Two equal bars run side by side under the knees of a folding deck chair, and the cloth seat is anchored round them. Please design the bar; we need 2,000 a year.

The side rails' inner faces are 434 mm apart. Each has a blind round socket for the bar, 20 mm in diameter and 18 mm deep, crossed by a 6.1 mm peg hole whose axis is 8 mm from the inner face. The two bars' centres are 34.5 mm apart. Two layers of cloth, each 1.4 mm thick, must pass between the bars, but a finger must not, so keep the gap under 8 mm.

A sitter may put 1,200 N on the middle of one bar. The chair stands outside all summer, and bare legs touch the cloth over the bar.

Bending settles the diameter. With 1,200 N at the middle of 434 mm, the moment is 130 Nm. A 28 mm bar sees 60 MPa, and teak breaks at about 97. At 24 mm it would be 96 MPa, and the gap to the next bar would open to 10.5 mm, enough for a finger. At 28 mm the gap is 6.5 mm, which still passes the cloth easily.

Teak also stands the weather with only oil on it. The bar is moulded rod, sawn to length, with a spigot routed on each end. The spigots are 19.9 mm thick, which leaves a glue film in the socket, and 17 mm long, so that spare glue has 1 mm at the bottom. A 1 mm chamfer leads them in. The 4 mm shoulders set the distance between the side rails. A 6.1 mm hole through each spigot, 8 mm from the shoulder, takes a peg that holds if the glue ever lets go.

CAD program (FreeCAD, mm):

```python
"""Knee rail."""

import FreeCAD as App
import Part
from FreeCAD import Vector

SEAT_X = 217
GLUE = 0.1
KNEE_RAIL_D = 28  # bears a sitter on the front edge
RAIL_SOCKET = 20
SOCKET_DEEP = 18
TENON_LONG, LEAD_IN = SOCKET_DEEP - 1, 1  # of the spigots; spare glue goes to the bottom
PEG_D = 6
PEG_AT = 8
PEG_HOLE = PEG_D + GLUE
half = SEAT_X
diameter = KNEE_RAIL_D
socket = RAIL_SOCKET
tenon_r = (socket - GLUE) / 2

parts = []
pegs = []
for end in (-1, 1):
    axis = Vector(0, 0, end)
    parts += [
        Part.makeCylinder(diameter / 2, half, Vector(0, 0, 0), axis),
        Part.makeCylinder(tenon_r, TENON_LONG - LEAD_IN, axis * half, axis),
        Part.makeCone(
            tenon_r,
            tenon_r - LEAD_IN,
            LEAD_IN,
            axis * (half + TENON_LONG - LEAD_IN),
            axis,
        ),
    ]
    for side in (-1, 1):
        pegs.append(
            Part.makeCylinder(
                PEG_HOLE / 2, diameter, axis * (half + PEG_AT), Vector(0, side, 0)
            )
        )

rod = parts[0].multiFuse(parts[1:]).cut(pegs)

result = rod
Part.show(result)
```
